Cells in a hand-held tool need a plus contact on a round circuit board. Quantity: 50,000 a year.

The board is 1.2 mm thick with a 2.2 hole at its centre, and the contact is soldered in. Another board stands 0.6 in front of it, so nothing but solder may project there. From behind, the button of an AA cell presses on the contact with 5 to 10 N and carries about 0.14 A. That button is at least 1.0 long and about 5 across. Two plastic lugs stand 1.85 out from the board's rear face and catch the cell's shoulder in a fall; in normal use the shoulder must not touch them. Cells are changed often, so the face must stay clean and conductive.

The lugs set the height. With the shortest button, 1.0 mm, a head 1.0 thick keeps the cell's shoulder 2.0 from the board, 0.15 clear of the lugs.

A small headed pin suits cold heading from wire, which wastes no metal at 50,000 a year. Brass C260 is soft enough for it and takes solder; 5 microns of nickel keep the contact face from tarnishing.

The head is 4.4 across, with a 0.3 bevel. It rests on the board, so the cells' 10 N goes into the board and not into the solder. The shank is 2.0 across in the 2.2 hole, which leaves 0.1 all round for solder, and at 1.2 long it ends flush with the front.

The part in CadQuery (millimetres):

```python
"""Contact stud. Z runs forward from the face that the cell touches; the board's rear face is at Z = 1."""

import cadquery as cq

DISC_T = 1.2
STUD_D = 4.4
STUD_H = 1
STUD_SHANK = 2

points = [(0, 0), (STUD_D - 0.6, 0), (STUD_D, 0.3), (STUD_D, STUD_H), (STUD_SHANK, STUD_H), (STUD_SHANK, STUD_H + DISC_T), (0, STUD_H + DISC_T)]

result = (
    cq.Workplane("XZ")
    .polyline([(d / 2, z) for d, z in points])
    .close()
    .revolve(360, (0, 0), (0, 1))
)
```
